This cover forms the front, top and rear of the electrics bay at one side of a laser cutter's carriage, 1540 mm from front to rear, 320 mm high and 410 mm wide. A side wall and an inner rib join its edges. Measured from the outer edge and lower edge, frame tubes behind front and rear take M4 screws at 40, 140 and 360 mm, 30 mm up. The bay holds 230 V mains, and these screws also earth the cover. The rear face carries 22 mm switches at 250, 315 and 365, 100 up; a keypad with a 119 x 87 mm body at 300, 205 up, screwed 65.5 mm either side; a 120 mm fan (screws on a 105 mm square) at 90, 205 up; and a cable entry needing 98 x 18 mm at 88, 90 up, screwed 58 mm either side. Two 22 mm buttons sit on top, 70 mm in, 270 and 330 mm from the rear. Hands touch its edges. Twenty a year.

One sheet over front, top and rear leaves no seam where hands and dust go. I cut it from 1.5 mm DC01 by laser, with every opening in the flat, then roll the two upper corners to 50 mm radius. The curves stiffen the long top, and no sharp corner faces the operator.

Switches get 22.3 mm holes, and the keypad a 120 x 88 mm opening, half a millimetre clear all round. In front of the fan I cut ten slots, 88 x 6 mm, rather than one round hole, so fingers stay out and the sheet still carries the fan's screws. Keypad and entry plate are held by tapping screws in 2.8 mm holes.

The frame screws pass through 5 mm holes, because a welded frame never puts M4 threads exactly in place. The skin is too large to tumble, so its exposed edges get a ground 0.3 mm chamfer. It is powder-coated after wall and rib are welded in, with the metal masked round the frame screws' holes, because a coat there would cut the cover off from earth.

The part in build123d (millimetres):

```python
"""Near pod."""

from build123d import *

X, Y, Z = Vector(1, 0, 0), Vector(0, 1, 0), Vector(0, 0, 1)
CUT = Mode.SUBTRACT
CLEAR = {3: 3.4, 3.5: 4, 4: 4.5, 5: 5.5, 6: 6.6, 8: 9, 10: 11}  # clearance holes
WIDE = {3: 4, 4: 5, 5: 6}  # the same, where a weldment places the screws
PILOT = 2.8  # hole for an ST3.5 tapping screw
SHEET = 1.5
EDGE_BREAK = 0.3  # chamfer on the cut edges of sheet that a hand meets
POD_RIMS = (Y, -Y, -Z)
CAR_L = 1540
CAR_W = 2200
CAR_LOW = 650
CAR_TOP = 970
CAR_R = 50
CAR_H = CAR_TOP - CAR_LOW
POD_W = 410
POD_Y = CAR_W / 2 - POD_W
PANEL_HOLE = 22.3
BUTTONS_X, BUTTONS_Y = (1210, 1270), -1030
TUBE = 40
PAD_T = 10
FRAME_Z = CAR_LOW + PAD_T + TUBE / 2
POD_SCREWS = (740, 960, 1060)
KEYPAD = (140, 96)
KEYPAD_AT = (-800, 855)
STOP_AT = (-850, 750)
RESET_AT = (-785, 750)
KEY_AT = (-735, 750)
FAN = 120
FAN_HOLES = 105
FAN_AT = (-1010, 855)
FAN_SLOTS = range(-45, 46, 10)
ENTRY_AT, ENTRY_SCREWS = (-1012, 740), (-58, 58)


def at(point, z=Z, x=None):
    """A place whose own z (and x) axis point as given."""
    return Location(Plane(Vector(point), x_dir=x, z_dir=z))


def both(size, middle=0):
    return middle - size / 2, middle + size / 2


def square(x, y=None):
    return [(a, b) for a in both(x) for b in both(y or x)]


def rods(d, starts, way, length, mode=Mode.ADD):
    with Locations(*[at(p, way) for p in starts]):
        Cylinder(d / 2, length, align=(Align.CENTER, Align.CENTER, Align.MIN), mode=mode)


def holes(d, starts, way, depth):
    rods(d, starts, way, depth, CUT)


def outline(corners, plane=Plane.XY):
    """A sketch through corners (u, v) or (u, v, radius)."""
    with BuildSketch(plane) as sketch:
        Polygon(*[c[:2] for c in corners], align=None)
        for corner in corners:
            if len(corner) > 2:
                fillet(sketch.vertices().sort_by_distance((*corner[:2], 0))[0], corner[2])
    return sketch.sketch


def prism(corners, span, plane=Plane.XY, mode=Mode.ADD):
    extrude(outline(corners, plane.offset(span[0])), span[1] - span[0], dir=plane.z_dir, mode=mode)


def rounded(us, vs, r):
    return [(us[0], vs[0], r), (us[1], vs[0], r), (us[1], vs[1], r), (us[0], vs[1], r)]


def folded(line, t):
    """The section of a bent sheet: one face runs along line, the metal lies to its left; a third number is an inside radius other than t."""
    points = [Vector(p[:2]) for p in line]
    ways = [(b - a).normalized() for a, b in zip(points, points[1:])]
    face, back = [], []
    for k, p in enumerate(points):
        before, after = ways[max(k - 1, 0)], ways[min(k, len(ways) - 1)]
        q = p + Z.cross(before + after) * (t / (1 + before.dot(after)))
        r, turn = line[k][2] if len(line[k]) > 2 else t, before.cross(after).Z
        radii = ((), ()) if abs(turn) < 1e-9 else ((r + t,), (r,)) if turn > 0 else ((r,), (r + t,))
        face.append((p.X, p.Y, *radii[0]))
        back.append((q.X, q.Y, *radii[1]))
    return face + back[::-1]


def rims(part, way, windows=False):
    """The outlines of the flat faces that lie furthest out that way, or those of their windows."""
    faces = part.faces().filter_by(Axis((0, 0, 0), way)).group_by(Axis((0, 0, 0), way))[-1]
    return [wire for face in faces for wire in (face.inner_wires() if windows else [face.outer_wire()]) if len(wire.edges()) > 1]


def break_edges(part, ways, size, windows=()):
    """Chamfers a sheet's rims and windows on these sides; size 0 leaves it as cut."""
    if size:
        wires = [wire for way in ways for wire in rims(part, way)] + [wire for way in windows for wire in rims(part, way, True)]
        chamfer(list(dict.fromkeys(edge for wire in wires for edge in wire.edges())), size)


def pod_skin(side):
    """Front, top and rear of a pod in one sheet; its origin is under the front face, at the inner edge."""
    r = CAR_R - SHEET
    prism(folded([(CAR_L, 0), (CAR_L, CAR_H, r), (0, CAR_H, r), (0, 0)], SHEET), sorted((0, -side * POD_W)), Plane.XZ)
    holes(WIDE[4], [(0, side * (y - POD_Y), FRAME_Z - CAR_LOW) for y in POD_SCREWS], X, CAR_L)


edge = EDGE_BREAK

rear, spot = (CAR_L - SHEET, CAR_L), lambda place, u=0, v=0: (CAR_L, place[0] + POD_Y + u, place[1] - CAR_LOW + v)
with BuildPart() as p:
    pod_skin(-1)
    holes(PANEL_HOLE, [(x, BUTTONS_Y + POD_Y, CAR_H) for x in BUTTONS_X], -Z, SHEET)
    # Keypad, stop and reset buttons, key switch, fan and cable entry in the rear face
    holes(PANEL_HOLE, [spot(STOP_AT), spot(RESET_AT), spot(KEY_AT)], -X, SHEET)
    for place, (w, h) in ((KEYPAD_AT, (KEYPAD[0] - 20, KEYPAD[1] - 8)), (ENTRY_AT, (98, 18))):
        prism(rounded(both(w, spot(place)[1]), both(h, spot(place)[2]), 1), rear, Plane.YZ, CUT)
    for v in FAN_SLOTS:
        prism(rounded(both(FAN - 32, spot(FAN_AT)[1]), both(6, spot(FAN_AT)[2] + v), 2), rear, Plane.YZ, CUT)
    holes(CLEAR[4], [spot(FAN_AT, u, v) for u, v in square(FAN_HOLES)], -X, SHEET)
    holes(PILOT, [spot(ENTRY_AT, u) for u in ENTRY_SCREWS] + [spot(KEYPAD_AT, u) for u in both(KEYPAD[0] - 9)], -X, SHEET)
    break_edges(p.part, POD_RIMS, edge)

result = p.part
```
